Background: an octocopter's propeller has two folding blades, held between two bars on top of the motor. This part is the one next to the motor.

Requirements, from the motor's axis and its top face:

- Motor: two M3 threads, 5.5 mm deep, 6 mm either side of the axis. A 4 mm shaft stands 3 mm proud. The top face is 20 mm across; round it the motor, 46 mm across, lies 2 mm lower.
- Blades pivot 23 mm either side of the axis, on steel sleeves 5 mm across and 7 mm long.
- Blade root and washers, 10 to 11 mm across, fill 5 mm between the bars. The upper bar takes in 1 mm of each sleeve.
- An M3 × 14 screw, grade 10.9, comes down through the 3 mm upper bar and each sleeve, and must clamp the sleeve hard.
- Each blade weighs about 8.5 g with its centre 87 mm from the axis. The speed reaches 8,800 rpm unloaded. Each blade lifts 12.5 N.
- 320 a year.

Blade pull rules here. At 8,800 rpm it is 0.0085 kg × 0.087 m × 925² = 630 N. I mill the bar from 6061-T6, 5 mm thick and 10 mm wide, with a 20 mm boss over the motor. The weakest place is beside the 4.6 mm slot in each arm, where 5.4 × 5 mm remains. If this bar took the whole pull alone, that would be 23 MPa of plain tension. The pull also runs 5 mm above the bar's middle, and 630 N × 5 mm on a section modulus of 22.5 mm³ adds 140 MPa of bending, 163 MPa in all. Lift bends the arm the other way, by about 66 MPa on the same assumption, so it relieves the bar. The 163 MPa is still below the 276 MPa yield, by a factor of 1.7, and the upper bar shares both loads.

The sleeves are 7 mm long and 6 mm of that is spoken for, so each stands in a seat 5.1 mm wide and 1 mm deep. The seat, not the screw, takes the sideways pull. Below it 4 mm of M3 thread lets the screw clamp the sleeve without a nut, which would have no room above the motor. A 4.1 mm hole centres the bar on the shaft, and 5 mm radii blend the boss into the arms.

The model, in OpenSCAD:

```openscad
// Lower bar.

$fn = 96;
eps = 0.01;

CLEAR_3 = 3.2;
BOND = 0.1;
SHAFT_D = 4;
PIVOT_Y = 23;
BAR_SCREW_Y = 6;
BAR_W = 10;
LOWER_BAR = 5;
PIVOT_SLEEVE_D = 5;
PIVOT_SEAT = 1;

thickness = LOWER_BAR;
boss = 20;
boss_fillet = 5;
slot_y = 14.5;
slot_l = 8;
slot_w = 4.6;
holes = [
    [0, SHAFT_D + 0.1],
    for (s = [-1, 1]) each [[s * BAR_SCREW_Y, CLEAR_3], [s * PIVOT_Y, 3]]
];

// A slot along y, by the distance between its end centres.
module slot(centres, w) {
    hull()
        for (s = [-1, 1])
            translate([0, s * centres / 2])
                circle(d = w);
}

module outline() {
    difference() {
        // Round the inner corners between the bar and its boss.
        offset(r = -boss_fillet) offset(delta = boss_fillet)
            union() {
                slot(2 * PIVOT_Y, BAR_W);
                circle(d = boss);
            }
        for (s = [-1, 1])
            translate([0, s * slot_y])
                slot(slot_l - slot_w, slot_w);
        for (h = holes)
            translate([0, h[0]])
                circle(d = h[1]);
    }
}

difference() {
    linear_extrude(thickness)
        outline();
    for (s = [-1, 1])
        translate([0, s * PIVOT_Y, thickness - PIVOT_SEAT])
            cylinder(d = PIVOT_SLEEVE_D + BOND, h = PIVOT_SEAT + eps);
}
```
